Twelve of these close under a net or bag of up to 5 kg, so each carries 4.1 N about 74 mm below its holder, and 11.5 N at the peak holding force. At -0.3 bar it should bend outward, at 0 bar hang straight, and at up to 1.2 bar curl inward.

Take the holder's underside as z = 0 and the finger's axis as origin, with x outward. The holder has a D-shaped window, 35.5 mm along x and 36 mm across, its flat side at x = -18. From z = 3 upward it widens by 3 mm all round, and a cover leaves 3.2 mm of height there for clamping. Air enters from above, through the cover's spigot, which plugs the finger's mouth down to z = 0.2. The spigot runs from x = -11.8 to 14.5 and is 24.4 mm across.

The finger should reach at least 95 mm down. Its neighbours stand 47 mm away. It touches food, works from -25 to +80 °C and should last 10 million picks. The shop makes 600 a year, with one mould for all of them.

The bag asks 4.1 N x 74 mm = 0.30 N m, and the peak 0.85 N m. I choose a bellows of food-grade silicone, 60 Shore A: a folded back that lengthens under pressure, and a thick face that doesn't. I expect about 0.58 N m at 1 bar and 0.70 at 1.2 from a straight finger, and less as it curls, to be proved on the bench, so the peak is missed at that depth, by 0.15 N m or 18 % even when straight. Before the mould is cut, the six folds must stand 4 mm further from the face, and the start of the blade must follow them. The root stays where it is: moved along, the chamber's mouth would end at x = 18.5, off the spigot and past the window's edge at 17.5. With its ridges the finger is then 39 mm deep, so its soft folds must be squeezed through the 35.5 mm window. The air's area and lever both grow with the chamber's depth, 28.3 mm at the first fold, so a straight finger then gives about 0.70 x (32.3 / 28.3)² = 0.91 N m. That clears the peak by only 7 %, and curling under a bag uses more, so a curled finger still misses it and is pulled open toward straight. Fingers from a trial mould must first show that they keep the bag at 11.5 N each; if it slips out, the folds must be deeper still.

Six folds at 12 mm pitch run down the back, each 0.9 mm lower than the one before. Fold walls are 2 mm. The face is 2.2 mm thick under its seven cross grooves and 4.7 mm at the ridges, so it bends easily and grips. The end thins to a blade that slips under a bag, 103.5 mm down. At 30 mm wide, the finger leaves 17 mm to its neighbour.

Sharp corners inside would start tears, so the chamber's flanks curve into its flat side and its end is fully round. A 4 mm flange fills the clamp's 3.2 mm with 20 % squeeze.

The mould parts down the middle of the back, and the soft finger is stripped off its core. Life is still to be tested.

CAD program (build123d, mm):

```python
"""Finger. Silicone of 60 Shore A. Pressure lengthens its folded back, and so curls it toward its face."""

import functools
import math
from build123d import *

NOSE_X, NOSE_R = 4, 13.5
HEEL, HEEL_R, FLANK_R = 13.5, 4.5, 84
LIP_T = 3
FLANGE_W = 2.7
FLANGE_T = 4
FACE_X, RIDGE_H = -14, 2.5
FOLDS, FOLD_PITCH, FIRST_CREST = 6, 12, 13.5
FOLD_DEPTH, ROOT_DEPTH, FOLD_TAPER, VALLEY, FULLNESS = 32.5, 30.5, 0.9, 12.5, 2.5
CREST_R, VALLEY_R = 3.6, 1.4
FINGER_W, VALLEY_W, FACE_W = 30, 29, 27
WALL, FLANK_WALL, FACE_WALL = 2, 2.8, 2.2
COVE = 2  # the air chamber's flanks curve into its flat side over this width: no sharp edge starts a tear
CUFF_PLAY, CUFF_OUT = 0.15, 1
GROOVE_R, GROOVE_LEAN = 1.4, 35  # across the gripping face
PARTING_W, PARTING_H = 0.5, 0.2  # the mould's seam down the back
BLADE_STEP = 3
BLADE = [(27, 2.5, 30, 2.5), (24, 2.5, 30, 2.5), (18.5, 2.5, 30, 2.6), (13, 2.5, 30, 2.8), (10.3, 2.5, 30, 3),
         (8.4, 2.5, 29.5, 3.3), (6.6, 2.5, 29, 3.5), (4.7, 2.9, 28.5, 3.5), (2.6, 4.6, 27.5, 3.5), (0, 5.6, 25, 3.5)]
ROOM_END = [(24, 24.4), (19.5, 24.4), (13, 24), (9, 23), (7, 22)]  # depth and width
ROOM_R = (ROOM_END[-1][0] - FACE_WALL) / 2  # the chamber ends in a full round
LAST_CREST = FIRST_CREST + (FOLDS - 1) * FOLD_PITCH
VALLEYS = [FIRST_CREST + (k - 0.5) * FOLD_PITCH for k in range(FOLDS + 1)]


def sin(degrees):
    return math.sin(math.radians(degrees))


def cos(degrees):
    return math.cos(math.radians(degrees))


def polar(r, angle):
    return r * cos(angle), r * sin(angle)


def d_path(grow):
    """The window's outline, grown all round: (x, y, radius of the arc that ends there), anticlockwise from the nose."""
    nose, heel = Vector(NOSE_X, 0), Vector(-HEEL, HEEL)
    a, b, span = FLANK_R - NOSE_R, FLANK_R - HEEL_R, (heel - nose).length
    centre = nose + (heel - nose).normalized().rotate(Axis.Z, math.degrees(math.acos((a * a + span * span - b * b) / (2 * a * span)))) * a
    p, q = (centre + (c - centre).normalized() * (FLANK_R + grow) for c in (nose, heel))
    back, nose_r, flank_r, heel_r = -HEEL - HEEL_R - grow, NOSE_R + grow, FLANK_R + grow, HEEL_R + grow
    return [(p.X, p.Y, nose_r), (q.X, q.Y, flank_r), (back, HEEL, heel_r), (back, -HEEL, 0),
            (q.X, -q.Y, heel_r), (p.X, -p.Y, flank_r)]


def outline(path, z):
    with BuildSketch(Plane.XY.offset(z)) as shape:
        with BuildLine():
            for start, end in zip(path[-1:] + path, path):
                RadiusArc(start[:2], end[:2], -end[2]) if end[2] else Line(start[:2], end[:2])
        make_face()
    return shape.sketch


def d_shape(grow, z=0):
    return outline(d_path(grow), z)


def finger_section(z, face, depth, face_w, width, fullness=FULLNESS, cove=0):
    """A D across the finger: flat at face, widest a fifth of the way up, and round at depth. With a cove its flanks are tangent to the flat."""
    belly = face + (depth - face) / 5
    side = [(face, face_w / 2 - cove)] + [(belly + (depth - belly) * sin(a) ** (2 / fullness), width / 2 * cos(a) ** (2 / fullness)) for a in (0, 18, 42, 68)]
    points = [Vector(p) for p in side + [(depth, 0)] + [(x, -y) for x, y in reversed(side)]]
    tangents = [Vector(0, cove * (0.7 + (belly - face) / 4))] * 2 if cove else None  # the same cove in crests and valleys, so that the core draws
    back = Edge.make_spline(points, tangents, parameters=[-cove / 5, 0.8, 2, 3.2, 4.3, 5.2, 6.1, 7.2, 8.4, 9.6, 10.4 + cove / 5], scale=not cove)
    return Pos(FACE_X, 0, z) * Face(Wire([back, Edge.make_line(points[-1], points[0])]))


def fold_arcs(wall):
    """The back's crests and valleys in turn, so far under the skin, from the root's half fold to the last crest: rows of z, depth, width."""
    half, rise = FOLD_PITCH / 2, VALLEY - CREST_R - VALLEY_R
    turn = 90 - math.degrees(math.atan2(half, rise) - math.asin((CREST_R + VALLEY_R) / math.hypot(half, rise)))
    arcs = []
    for k in range(2 * FOLDS + 1):
        z, crest = -FIRST_CREST - (k - 2) * half, FOLD_DEPTH - FOLD_TAPER * (k - 2) / 2 if k else ROOT_DEPTH
        centre, r, width = (crest - VALLEY + VALLEY_R, -VALLEY_R - wall, VALLEY_W) if k % 2 else (crest - CREST_R, CREST_R - wall, FINGER_W)
        arcs.append([(z - abs(r) * sin(turn * n / 3), centre + r * cos(turn * n / 3), width) for n in range(-3, 4)])
    return [arcs[0][3:], *arcs[1:-1], arcs[-1][:4]]


def bellows(face, wall, flank, top, end, cove=0):
    """Round crests and valleys with straight sides between them, closed by the sections of end."""
    rows = [[(top, ROOT_DEPTH - wall, FINGER_W)], *fold_arcs(wall)]
    arcs = [[finger_section(z, face, depth, FACE_W - 2 * flank, width - 2 * flank, cove=cove) for z, depth, width in arc] for arc in rows]
    with BuildPart() as body:
        for before, arc in zip(arcs, arcs[1:]):
            loft([before[-1], arc[0]])
            loft(arc)
        loft([arcs[-1][-1], *end])
    return body.part


def parting_seam():
    """The fine ridge that the mould's halves leave down the folds, in the middle plane."""
    with BuildSketch(Plane.XZ) as seam:
        with BuildLine():
            lines = [[[(FACE_X + depth, z) for z, depth, _ in arc] for arc in fold_arcs(wall)] for wall in (-PARTING_H, WALL / 2)]
            for arcs in lines:
                for arc in arcs:
                    ThreePointArc(arc[0], arc[2], arc[-1])
                for before, arc in zip(arcs, arcs[1:]):
                    Line(before[-1], arc[0])
            for end in (0, -1):
                Line(*[arcs[end][end] for arcs in lines])
        make_face()
    return seam.sketch


@functools.cache
def finger_skin():
    """The finger's outside, as one solid."""
    blade = [finger_section(-LAST_CREST - k * BLADE_STEP, -face, depth, min(FACE_W, width - 3), width, fullness)
             for k, (depth, face, width, fullness) in enumerate(BLADE, 1)]
    root, mouth = polar(GROOVE_R, 90 - GROOVE_LEAN), (-RIDGE_H, (GROOVE_R + RIDGE_H * sin(GROOVE_LEAN)) / cos(GROOVE_LEAN))
    with BuildPart() as skin:
        add(bellows(-RIDGE_H, 0, 0, 0, blade))
        with BuildSketch(Plane.XZ), Locations(*[(FACE_X - GROOVE_R, -s) for s in VALLEYS]):
            Circle(GROOVE_R)
            Polygon(root, mouth, (mouth[0], -mouth[1]), (root[0], -root[1]), align=None)
        extrude(amount=FINGER_W, both=True, mode=Mode.SUBTRACT)
        extrude(parting_seam(), PARTING_W / 2, both=True)
        extrude(d_shape(-CUFF_PLAY, -CUFF_OUT), CUFF_OUT + LIP_T, dir=(0, 0, 1))
        extrude(d_shape(FLANGE_W, LIP_T), FLANGE_T, dir=(0, 0, 1))
    return skin.part


def room_section(z, face, depth, width):
    return finger_section(z, face, depth, min(FACE_W - 2 * FLANK_WALL, width - 3), width, cove=COVE)


@functools.cache
def finger_room():
    """The air chamber: it follows the folds, ends round in the blade, and runs straight out through the flange."""
    taper = [(-LAST_CREST - k * BLADE_STEP, FACE_WALL, depth, width) for k, (depth, width) in enumerate(ROOM_END, 1)]
    z, face, depth, width = taper[-1]
    steps = [(ROOM_R * sin(a), ROOM_R * (1 - cos(a))) for a in (0, 30, 55, 80)]
    tip = [(z - down, face + inset, depth - inset, width - 4 * inset) for down, inset in steps]
    with BuildPart() as room:
        add(bellows(FACE_WALL, WALL, FLANK_WALL, LIP_T + 2 * FLANGE_T, [room_section(*row) for row in taper], COVE))
        loft([room_section(*row) for row in tip])
    return room.part


with BuildPart() as finger:
    add(finger_skin())
    add(finger_room(), mode=Mode.SUBTRACT)

result = finger.part
```
